Around the moving block of a tube shaker, this part catches drips and a spilled 50 mL tube, and keeps them out of the machine below. Heights count from the housing's deck. It lies on sealing tape 7 mm wide, at -5.5 mm, in a recess of 162.6 x 150.6 mm with corners of about 22 mm in front and 33 mm behind. Through its middle passes a foam-edged plate of 114 x 84 mm, which circles with a radius of 1.5 mm. Above it circles the block's hollow flange: 138 x 102 mm inside, lower edge at -0.2 mm, ceiling at +5.5 mm. It is wiped with ethanol and carries no load but a cloth's pressure. We need 3,000 a year.

Liquid must find it easier to run outward than inward. The plate is 2.5 mm thick, so its floor lies 3 mm below the deck. A rim round the opening rises 5 mm from that floor, to 2 mm above the deck. The tray holds about 36 mL, and the rest of a full tube runs over the deck before it reaches the rim's top.

The opening is 120 x 90 mm, which leaves about 1.4 mm beside the circling foam at the worst point. The rim is 2 mm thick and stands under the flange with 3.5 mm above it, so drips fall outside it.

It is moulded in PC-ABS V0. Rim and opening have 1° of draft and everything draws straight up, so the mould needs no slides. A 1 mm fillet at the rim's foot makes wiping easier. The flat underside gives the tape an unbroken border.

CAD program (build123d, mm):

```python
"""Deck surround. Z counts from its underside, 5.5 mm below the housing's deck."""

from build123d import *

CUT = Mode.SUBTRACT
WALL = 2.5
TRAY = (162, 150, 22, 33)
OPENING, OPENING_R, RIM_H = (120, 90), 8, 5  # the rim stands above the deck, so a full tray runs over outward


def outline(width, length, front_r, rear_r, grow=0):
    with BuildSketch() as shape:
        Rectangle(width + 2 * grow, length + 2 * grow)
        fillet(shape.vertices().group_by(Axis.Y)[0], front_r + grow)
        fillet(shape.vertices().group_by(Axis.Y)[-1], rear_r + grow)
    return shape.sketch


with BuildPart() as surround:
    extrude(outline(*TRAY), WALL)
    with BuildSketch(Plane.XY.offset(WALL)):  # rim that keeps spills out of the opening
        RectangleRounded(OPENING[0] + 4, OPENING[1] + 4, OPENING_R + 2)
    extrude(amount=RIM_H, taper=1)
    fillet(surround.edges(Select.LAST).group_by(Axis.Z)[0], 1)
    with BuildSketch():
        RectangleRounded(*OPENING, OPENING_R)
    extrude(amount=WALL + RIM_H, taper=1, mode=CUT)

result = surround.part
```
